Two circuit boards of a small drone need a carrier in the front bay, one above it and one below. Datum: centre of the board stack; x to the side, y aft.

- The bay is 66.6 wide and ends at y 39. A receiver fills it ahead of y -31.5.
- Two rails carry the part, centred at x ±29.2 and 8 wide, each with a screw pilot hole at y 4.
- Both boards have M3 holes on a 30.5 square. A later autopilot may use a 42 square.
- From the lower board, two plugs of 10.2 x 5.2 stand up at (±15, 30.5). Two battery wires, 3.2 thick and 5.4 apart, rise at (0, 30.5). A ten-wire cable joins the boards near (-12.5, 0).
- Four M2 posts for a cover stand at (±28.5, -24.5) and (±28.5, 32.5).

The load is under 60 g, three times that on landing. 2,000 a year.

Nothing here is heavily loaded, but there are many openings, so the frame is 2 mm plywood cut by laser. Holes cost almost nothing and no tool is needed.

It is 66 mm wide and 68 long, which leaves 0.3 mm at each side of the bay and 0.5 behind. A window of 52 x 36 mm passes the cable between the boards and leaves side strips 7 mm wide for the rail screws. The M3 holes fall inside the window's edge, so each sits in an ear 8 mm across that grows from the frame.

Behind the window, two slots of 15 x 6 mm let the plugs through, and a 10 mm hole takes the battery wires, which are 8.6 mm across together. Four more holes on a 42 mm square wait for the larger autopilot. The front corners are rounded to 9 mm.

The part in CadQuery (millimetres):

```python
"""Controller frame. y runs aft from the drone's nose, so the centre of the board stack lies at (0, 120.5)."""

import cadquery as cq

PLY = 2  # thickness of the plywood
SIDES = (1, -1)  # left, right
TAPPING_CLEAR = 2.4
M3_CLEAR = 3.2
M2_CLEAR = 2.2
FRAME_Y, FRAME_HALF, FRAME_R = (91, 159), 33, 9
POSTS = [(x, y) for x in (-28.5, 28.5) for y in (96, 153)]
RAIL_AT = (29.2, 124.5)
STACK_Y, STACK_PITCH = 120.5, 30.5  # 30.5 square, M3: the flight-controller standard
STACK_HOLES = [(x * STACK_PITCH / 2, STACK_Y + y * STACK_PITCH / 2) for x in SIDES for y in SIDES]
LEAD_HOLE_Y, LEAD_SLOT_X = 151, 15

window = (
    cq.Workplane("XY", origin=(0, STACK_Y, 0))
    .rect(52, 36)
    .extrude(PLY)
    .edges("|Z")
    .fillet(3)
)
lugs = cq.Workplane("XY").pushPoints(STACK_HOLES).circle(4).extrude(PLY)

frame = (
    cq.Workplane("XY")
    .center(0, sum(FRAME_Y) / 2)
    .rect(2 * FRAME_HALF, FRAME_Y[1] - FRAME_Y[0])
    .extrude(PLY)
    .edges("|Z and <Y")
    .fillet(FRAME_R)
    .cut(window)
    .union(lugs)
)

holes = (
    cq.Workplane("XY")
    .pushPoints(STACK_HOLES)
    .circle(M3_CLEAR / 2)
    .pushPoints([(x * 21, STACK_Y + y * 21) for x in SIDES for y in SIDES])
    .circle(1.25)  # for a larger autopilot
    .pushPoints(POSTS)
    .circle(M2_CLEAR / 2)
    .pushPoints([(side * RAIL_AT[0], RAIL_AT[1]) for side in SIDES])
    .circle(TAPPING_CLEAR / 2)
    .pushPoints([(0, POSTS[0][1] + 0.5)])
    .circle(3.5)
    .pushPoints([(0, LEAD_HOLE_Y)])
    .circle(5)  # for the battery lead
    .pushPoints([(side * LEAD_SLOT_X, LEAD_HOLE_Y) for side in SIDES])
    .slot2D(15, 6)  # for the lower board's plugs
    .pushPoints([(side * FRAME_HALF, 145) for side in SIDES])
    .slot2D(14, 7)
    .extrude(PLY)
)

result = frame.cut(holes)
```
